- Fixed foot of a turning sensor head on a small robot car. The head's servo stands upside down above it: the horn stays still and the servo's case turns, 90° to each side.
- Datum: the turning axis and the tops of the supporting posts (z 0), z up, in mm.
- Posts: two M3 hexagon posts, 5.5 across flats, at (14, 14) and (−14, −14), 12 tall on a flat deck.
- Horn: nylon cross, arms 4 wide, 1.5 thick and reaching 8.5; hub 7.2 in diameter; 1.7 holes at 6.5 from the axis. Its underside lies at z 1.8.
- A screw with a 3.8 head enters the horn's centre from below.
- Servo's collar: ends at z 6.0 and sweeps a radius of 8.7.
- Room: the head's underside turns at z 8.6.
- Load: 0.127 N m of stalled servo torque; a 30 g head.
- 4,000 a year.

The base must stop the horn from turning, so the horn's own shape does it. A cross-shaped pocket, 1.2 mm deep with 0.15 mm of play on each side, takes the 0.127 N m: about 5 N on each of four arms at 6.5 mm. Two 1.5 mm tapping screws are meant only to hold the horn down. As drawn they take the torque first, about 10 N each, because they have 0.1 mm of play in the horn's 1.7 mm holes and the arms have 0.15 mm in the pocket. The horn's two screw holes must be drilled out to 2.0 mm before it is fitted: that gives the screws 0.25 mm, and the arms bear first. Bosses below the plate give them 4 mm of depth where the floor alone has 1.8 mm.

It is moulded in ABS, as a 35 mm square 3 mm thick, which covers both posts. There are four corner holes, of which two are used. A 4.8 mm hole in the middle lets the centre screw's head reach the horn.

A ring with an 18.5 mm bore stands round the horn up to z 7.5. It overlaps the servo's collar by 1.5 mm, so loose wires stay out of the turning gap, and it ends 1.1 mm below the head.

CAD program (FreeCAD, mm):

```python
"""Pan base."""

import math
import FreeCAD as App
import Part
from FreeCAD import Vector

DRAFT = 1
ROOT_R = 0.5  # in the mouldings' inside corners
M3_CLEAR = 3.2
BASE_W, BASE_T, BASE_CORNER_R, BASE_HOLE_PITCH = 35, 3, 3, 28
RING_D, RING_WALL, RING_H = 21.5, 1.5, 4.5
HORN_REACH = 8.5
HORN_ARM_W = 4
HORN_HUB_D = 7.2
HORN_SCREW_R = 6.5
HORN_SINK = 1.2
HORN_PILOT = 1.2
HORN_BOSS_D = 3.6
HORN_BOSS_H = 2.2
Z = Vector(0, 0, 1)


def slope(degrees):
    return math.tan(math.radians(degrees))


def rounded_square(width, radius, z):
    c = width / 2 - radius
    centres = [(c, c), (-c, c), (-c, -c), (c, -c)]
    arcs = [
        Part.makeCircle(radius, Vector(x, y, z), Z, 90 * i, 90 * i + 90)
        for i, (x, y) in enumerate(centres)
    ]
    edges = []
    for i, arc in enumerate(arcs):
        following = arcs[(i + 1) % 4]
        edges += [arc, Part.makeLine(arc.Vertexes[-1].Point, following.Vertexes[0].Point)]
    return Part.Wire(edges)


def cross(reach, width, z, height):
    r = width / 2
    c = reach - r
    outline = [
        Part.LineSegment(Vector(-c, -r, z), Vector(c, -r, z)),
        Part.Arc(Vector(c, -r, z), Vector(reach, 0, z), Vector(c, r, z)),
        Part.LineSegment(Vector(c, r, z), Vector(-c, r, z)),
        Part.Arc(Vector(-c, r, z), Vector(-reach, 0, z), Vector(-c, -r, z)),
    ]
    arm = Part.Face(Part.Wire([g.toShape() for g in outline])).extrude(Vector(0, 0, height))
    return arm.fuse(arm.rotated(Vector(0, 0, 0), Z, 90))


inset = BASE_T * slope(2 * DRAFT)
base = Part.makeLoft(
    [
        rounded_square(BASE_W, BASE_CORNER_R, 0),
        rounded_square(BASE_W - 2 * inset, BASE_CORNER_R - inset, BASE_T),
    ],
    True,
    True,
)

# ring round the servo's collar
top = Vector(0, 0, BASE_T)
ring = Part.makeCone(RING_D / 2, RING_D / 2 - RING_H * slope(DRAFT), RING_H, top)
ring = ring.cut(
    Part.makeCone(RING_D / 2 - RING_WALL, RING_D / 2 - RING_WALL + RING_H * slope(DRAFT), RING_H, top)
)
base = base.fuse(ring).removeSplitter()
roots = [e for e in base.Edges if e.isClosed() and abs(e.CenterOfMass.z - BASE_T) < 0.01]
base = base.makeFillet(ROOT_R, roots)

# the pocket keys the servo's cross horn
floor = BASE_T - HORN_SINK
pocket = cross(HORN_REACH + 0.15, HORN_ARM_W + 0.3, floor, HORN_SINK)
pocket = pocket.fuse(Part.makeCylinder(HORN_HUB_D / 2 + 0.2, HORN_SINK, Vector(0, 0, floor)))
base = base.cut(pocket.removeSplitter())

bosses = [
    Part.makeCone(HORN_BOSS_D / 2 - 0.1, HORN_BOSS_D / 2, HORN_BOSS_H, Vector(x, 0, -HORN_BOSS_H))
    for x in (HORN_SCREW_R, -HORN_SCREW_R)
]
base = base.fuse(bosses).removeSplitter()

p = BASE_HOLE_PITCH / 2
holes = [
    Part.makeCylinder(M3_CLEAR / 2, BASE_T + 2, Vector(x, y, -1))
    for x in (-p, p)
    for y in (-p, p)
]
holes += [
    Part.makeCylinder(HORN_PILOT / 2, HORN_BOSS_H + BASE_T + 1, Vector(x, 0, -HORN_BOSS_H - 1))
    for x in (HORN_SCREW_R, -HORN_SCREW_R)
]
holes.append(Part.makeCylinder(2.4, BASE_T + 2, Vector(0, 0, -1)))  # the head of the centre screw
base = base.cut(holes)

result = base.removeSplitter()
Part.show(result)
```
